The turn indicator on a van's right front corner needs a dark frame round its lens, bonded to the painted body. We build 200 vans a year.

Work from a point 440 mm right of the centre line, 250 mm ahead of the front axle and 641 mm above the floor, looking at the van from 25° ahead of square to its side. Measure u rearward and v up. The lens lies within the corners (-130, -24), (58, -24), (84, -18), (38, 16) and (-130, 16), and stands 5.5 mm off the body; three ribs along it stand 6 mm off. The body surface, supplied as a file, curves round the corner there. A 3 mm seam between two panels crosses at v = -9; bond only above it. The face panel's opening begins 377 mm from the centre line.

Sun, rain, car-wash brushes and brushing past hedges are normal.

ASA keeps its colour and toughness in the sun without paint. Moulding gives the curved underside and crisp edges in one shot, which cutting from sheet could not.

The frame stands 6 mm off the body, half a millimetre more than the lens and level with its ribs, so a brush or a hedge meets frame and ribs before the lens's face. Its underside follows the body's surface with 0.05 mm left for adhesive.

Outside, it runs from about u = -135 to 115 and from v = -35 to 36. That is 5 mm beyond the lens in front, and a longer point at the rear. With 6 mm in front, the foot of the upper front corner would lap some 0.3 mm over the edge of the face opening; with 5 mm it clears the opening by about 1 mm. The lower edge lies below the panel seam.

The opening is up to 1 mm larger than the lens's corners. Outer and inner walls have 1° of draft, so the piece leaves a mould that opens along the line of view. Left solid, its 6 mm would be about twice the usual wall in ASA: the frame would sink, most at its broad top and rear, and warp away from the thin bond line. So it is hollowed from below all round to 3 mm walls, of which the narrow front keeps only the outer one. Above the seam, their rims take the adhesive; below it, where nothing is bonded, water can seep out of the hollow.

The model, in FreeCAD:

```python
"""Right indicator bezel, mirrored from the left one. The origin is the brief's point; x points forward (x = -u), y is v, and z points out along the line of view."""

import math
import FreeCAD as App
import Part
from FreeCAD import Vector

BOX_FRONT = 240
BOND = 0.05  # bond line on the curved shells
NOSE_HALF, FLANK_DRAFT, TUMBLEHOME = 498, 0.04, 0.006
FACE_R, FACE_LEAN, FACE_Y, FACE_Z = 1250, 6.5, -444, 547
CROWN_TOP, CROWN_FLANK = 120, 85  # half width of the crown's top, width of its flank


def face_y(z):
    return FACE_Y + (z - FACE_Z) * math.tan(math.radians(FACE_LEAN))


FACE_ROWS = [(face_y(z), z, z, 1, FACE_LEAN, 26, 72, 330, end) for z, end in ((560, 560), (600, 600), (660, 660), (900, 880), (1275, 1150), (1302, 1170))]
NOSE_ROWS = FACE_ROWS + [
    (-344, 1334, 1334, 0.98, 12, 28, 80, 332, 1192), (-304, 1368, 1369, 0.95, 20, 32, 92, 336, 1215),
    (-225, 1416, 1428, 0.88, 25, 36, 102, 343, 1245), (-130, 1468, 1514, 0.66, 28, 40, 108, 352, 1275),
    (-60, 1498, 1556, 0.48, 32, 42, 110, 360, 1295), (0, 1516, 1565, 0.34, 38, 42, 110, 368, 1312),
    (75, 1526, 1567, 0.22, 48, 42, 110, 380, 1332), (160, 1531, 1569, 0.12, 64, 40, 110, 393, 1350),
    (240, 1533, 1571, 0.07, 80, 36, 110, 405, 1366), (300, 1535, 1573, 0.06, 86, 34, 110, 416, 1380)]
NOSE_SKIN = (NOSE_ROWS, 46, 18, 9)  # rows; sections, points across the front and along the flank
MOULD_WALL = 3
INDICATOR = App.Placement(Vector(440, -250, 641), App.Rotation(Vector(0, 0, 1), -25) * App.Rotation(Vector(1, 1, 1), 120))


def outline(corners, r, grow, z):
    """A polygon with rounded corners, grown or shrunk by an even margin."""
    arcs = []
    for a, b, c in zip(corners[-1:] + corners[:-1], corners, corners[1:] + corners[:1]):
        start = math.atan2(b[1] - a[1], b[0] - a[0]) - math.pi / 2
        turn = (math.atan2(c[1] - b[1], c[0] - b[0]) - math.pi / 2 - start) % (2 * math.pi)
        middle, reach = start + turn / 2, r / math.cos(turn / 2)
        centre = Vector(b[0] - reach * math.cos(middle), b[1] - reach * math.sin(middle), z)
        arcs.append(Part.makeCircle(r + grow, centre, Vector(0, 0, 1), math.degrees(start), math.degrees(start + turn)))
    edges = []
    for arc, following in zip(arcs, arcs[1:] + arcs[:1]):
        edges += [arc, Part.makeLine(arc.Vertexes[-1].Point, following.Vertexes[0].Point)]
    return Part.Wire(edges)


def tapered(corners, r, grow, z0, z1, draft):
    """A prism that has the outline's size at its top, z1, and widens by the draft toward z0."""
    spread = (z1 - z0) * math.tan(math.radians(draft))
    return Part.makeLoft([outline(corners, r, grow + spread, z0), outline(corners, r, grow, z1)], True, True)


def ease(t):
    t = min(max(t, 0), 1)
    return t * t * (3 - 2 * t)


def even(rows, count):
    """Rows at even steps, on curves that pass through the given ones and never overshoot them."""
    steps = [math.dist(a[:2], b[:2]) for a, b in zip(rows, rows[1:])]
    rates = [[(v - u) / h for u, v in zip(a, b)] for a, b, h in zip(rows, rows[1:], steps)]
    slopes = [rates[0], *([2 * p * q / (p + q) if p * q > 0 else 0 for p, q in zip(a, b)] for a, b in zip(rates, rates[1:])), rates[-1]]
    out = []
    for i in range(count):
        s, k = i * sum(steps) / (count - 1), 0
        while k < len(steps) - 1 and s > steps[k]:
            s, k = s - steps[k], k + 1
        t, h = s / steps[k], steps[k]
        out.append([(1 + 2 * t) * (1 - t) ** 2 * a + t * (1 - t) ** 2 * h * p + t * t * (3 - 2 * t) * b + t * t * (t - 1) * h * q
                    for a, b, p, q in zip(rows[k], rows[k + 1], slopes[k], slopes[k + 1])])
    return out


def flank(y, z, taper):
    """Half the body's width: it narrows toward the face and leans in a little above the waist."""
    ahead = BOX_FRONT - y
    return NOSE_HALF - FLANK_DRAFT * ahead - (taper - 24) * (max(ahead, 0) / 600) ** 2.5 - TUMBLEHOME * max(z - 660, 0)


def half_section(row, across, along):
    """Points from the middle of a row over the bowed front, round the corner and back along the flank."""
    y0, z0, crown, bow, lean, r, taper, y1, z1 = row
    lean = math.radians(lean)

    def front(x):
        sag = bow * (FACE_R - math.sqrt(FACE_R ** 2 - x * x))
        return Vector(x, y0 + sag * math.cos(lean), z0 - sag * math.sin(lean) + (crown - z0) * (1 - ease((x - CROWN_TOP) / CROWN_FLANK)))

    corner = front(450)
    for _ in range(6):
        corner = front(flank(corner.y, corner.z, taper))
    run = math.hypot(y1 - corner.y, z1 - corner.z)

    def side(s):
        y, z = corner.y + (y1 - corner.y) * s / run, corner.z + (z1 - corner.z) * s / run
        return Vector(flank(y, z, taper), y, z)

    def graded(length, n):
        return [r / 2 * i + (length - n * r / 2) * (i / n) ** 2 for i in range(n + 1)]

    a, b = front(corner.x - r), side(r)
    return ([front(a.x - s) for s in graded(a.x, across)[::-1]]
            + [a * (1 - t) ** 2 + corner * (2 * t * (1 - t)) + b * (t * t) for t in (0.25, 0.5, 0.75)]
            + [side(r + s) for s in graded(run - r, along)])


def skin(inset=0):
    """The solid inside the nose's master surface, inset by a wall (or grown, if negative)."""
    rows, count, across, along = NOSE_SKIN
    halves = [half_section(row, across, along) for row in even(rows, count)]
    net = [[Vector(-p.x, p.y, p.z) for p in half[:0:-1]] + half for half in halves]
    wires = []
    for j, row in enumerate(net):
        below, above = net[max(j - 1, 0)], net[min(j + 1, count - 1)]
        chords = [(b - a).normalize() for a, b in zip(row, row[1:])]
        points = [p - (u + v).cross(hi - lo).normalize() * inset for p, u, v, lo, hi in zip(row, chords[:1] + chords, chords + chords[-1:], below, above)]
        if j in (0, count - 1):
            normal = (row[-1] - row[0]).cross(row[len(row) // 2] - row[0]).normalize()
            points = [p - normal * (p - row[0]).dot(normal) for p in points]
        curve = Part.BSplineCurve()
        curve.interpolate(Points=points, Parameters=[float(i) for i in range(len(points))])
        wires.append(Part.Wire([curve.toShape(), Part.makeLine(points[-1], points[0])]))
    return Part.makeLoft(wires, True, False, False, 8)


def under(placement, inset=-BOND):
    """The master surface's solid in the coordinates of a piece that sits on it."""
    return skin(inset).transformed(placement.inverse().toMatrix())


INDICATOR_EDGE = [(-135, -34), (60, -34), (120, -22), (46, 35), (-135, 35)]  # 1 further forward, its foot would lap over the face opening
INDICATOR_LENS = [(-130, -24), (58, -24), (84, -18), (38, 16), (-130, 16)]
INDICATOR_SPAN = (-30, 40)
BEZEL_T = 6


def bezel_body():
    body = tapered(INDICATOR_EDGE, 4, 0, *INDICATOR_SPAN, 1)
    body = body.common(under(INDICATOR, -BEZEL_T))
    return body.cut(tapered(INDICATOR_LENS, 3, 1, *INDICATOR_SPAN, -1))


def bezel_hollow():
    """Open below, under a top and between walls of 3; the narrow front has room for the outer wall only."""
    inner = [(max(u, -122), v) for u, v in INDICATOR_LENS]  # the inner wall ends short of the front
    hollow = tapered(INDICATOR_EDGE, 4, -MOULD_WALL, *INDICATOR_SPAN, 1)
    hollow = hollow.common(under(INDICATOR, MOULD_WALL - BEZEL_T))
    return hollow.cut(tapered(inner, 3, 1 + MOULD_WALL, *INDICATOR_SPAN, -1))


def make_left_indicator_bezel():
    return bezel_body().cut(under(INDICATOR)).cut(bezel_hollow())


part = make_left_indicator_bezel()

result = part.mirror(Vector(0, 0, 0), Vector(1, 0, 0))
Part.show(result)
```
